Thin leaf springs carry the sprung end of a pick arm in a cleanroom die bonder, and this part presses one end of a spring flat onto the block beneath it. Counting x from the block's edge, where the spring must start to bend, and y from its middle, the clamped end is 8 mm long, 20 mm wide and 0.3 mm thick; two M3 screws with 5.5 mm heads pass through at x = 4, y = ±6, and the spring's two bending webs, each 3 mm wide, leave the clamp at y = ±8.5. The webs bring a bending moment of about 13 N mm, reversing with ±1 mm of travel, about a million times a year, and the clamping line must not creep, as the spring's stiffness and a strain gauge depend on it. The yearly need is 24.

Screw heads alone would press the spring only round its holes, while the bending webs leave the clamp 2.5 mm outside the screws. A stiff bar has to carry the pressure out to them.

The bar covers the whole clamped end, 8 x 20 mm, and is 4 mm thick, over ten times the spring. Its front edge is straight and lies in line with the block's edge, so the spring bends from the same line on both faces and its free length stays as designed.

Stainless steel is stiff, needs no coating that could flake in a cleanroom, and takes the pressure under the screw heads. On the 8 mm width a 5.5 mm head keeps 1.25 mm to each edge. The holes are 3.4 mm, plain clearance for M3. The outline is laser cut from plate and the holes are drilled; the piece weighs about 4.5 g, little to swing at the end of an arm.

The part in CadQuery (millimetres):

```python
"""Leaf bar. Here x = 0 is the line of the screws, 4 mm from the block's edge, and z = 0 lies on the spring."""

import cadquery as cq

CLEAR = {2: 2.4, 2.5: 2.9, 3: 3.4, 4: 4.5, 5: 5.5, 6: 6.6, 8: 9, 16: 20}

LEAF_W = 20
LEAF_BAR = (8, 4)
LEAF_SCREW_Y = (-6, 6)

hole = CLEAR[3]

width, t = LEAF_BAR
result = (
    cq.Workplane("XY")
    .rect(width, LEAF_W)
    .pushPoints([(0, y) for y in LEAF_SCREW_Y])
    .circle(hole / 2)
    .extrude(t)
)
```
